A drone's satellite antenna and compass stand on a 10 mm tube with a 1 mm wall, and this part holds the tube upright on the body's top plate. Take the plate's upper face as z = 0 and the tube's axis as the origin, with x pointing away from the body: the tube's end sits at z = 2 and is cross-drilled 2 mm at z = 9 on its +y side, the antenna's lead comes up through a 10 mm hole in the plate and needs an 8 mm way with a rubber bush, and two M4 threads lie under the plate at x = -10, y = ±17. The canopy's foam seal ends at x = -18, the antenna's 28 g sits about 130 mm up and may see three times its weight, its heading must not shift, and 200 are needed a year for outdoor use.

The load is small: 0.028 x 9.81 x 3 = 0.8 N at 130 mm, or 0.1 N m. Heading and a straight mast matter more. I mill the foot from 6061, which needs no tooling at 200 a year, then turn it over and face it.

A 14 mm boss, 14 mm tall, takes the tube in a 10.1 mm bore that stops 2 mm above the plate. The tube stands on that step, and an 8 mm hole carries on through it for the lead and its bush. The bore holds the tube over 12 mm, and the small clearance leaves room for adhesive. A 2 mm hole through one side of the boss, at z = 9, takes a spring pin that fixes the heading.

The base is 4 mm thick. A 44 x 10 mm bar carries the two screws, and a rounded pad joins it to the boss. Its inner edge is at x = -15, 3 mm clear of the canopy's seal.

CAD program (build123d, mm):

```python
"""Mast foot."""

from build123d import *

CLEAR = {3: 3.4, 4: 4.5}
BLOCK_W = 44
BLOCK_SCREW_R = (112, 150)
BLOCK_SCREW_T = 17
LEAD_R = 122
MAST_D = 10
MAST_WALL = 1
FOOT_T, FOOT_BOSS, FOOT_H = 4, 14, 14
MAST_PIN = (2, 4)
FOOT_PIN_Z = 9
FOOT_SCREWS = [(BLOCK_SCREW_R[0] - LEAD_R, s * BLOCK_SCREW_T) for s in (1, -1)]


def holes(points, d):
    with BuildSketch() as sketch:
        with Locations(*points):
            Circle(d / 2)
    return sketch.sketch


def mast_foot_outline():
    with BuildSketch() as outline:
        with Locations((FOOT_SCREWS[0][0], 0)):
            SlotOverall(BLOCK_W, 10, rotation=90)
        with Locations((-2.5, 0)):
            RectangleRounded(23, 20, 8)
        fillet([v for v in outline.vertices() if abs(v.X - FOOT_SCREWS[0][0] - 5) < 0.01 and abs(v.Y) < 12], 4.5)
    return outline.sketch


outline, fixings = mast_foot_outline(), holes(FOOT_SCREWS, CLEAR[4])
with BuildPart() as part:
    extrude(outline, FOOT_T)
    extrude(fixings, FOOT_T, mode=Mode.SUBTRACT)
    Cylinder(FOOT_BOSS / 2, FOOT_H, align=(Align.CENTER, Align.CENTER, Align.MIN))
    with Locations((0, 0, FOOT_H)):
        CounterBoreHole(MAST_D / 2 - MAST_WALL, MAST_D / 2 + 0.05, FOOT_H - 2)
    with Locations((0, FOOT_BOSS / 2, FOOT_PIN_Z)):
        Cylinder(MAST_PIN[0] / 2, FOOT_BOSS, rotation=(90, 0, 0), mode=Mode.SUBTRACT)

result = part.part
```
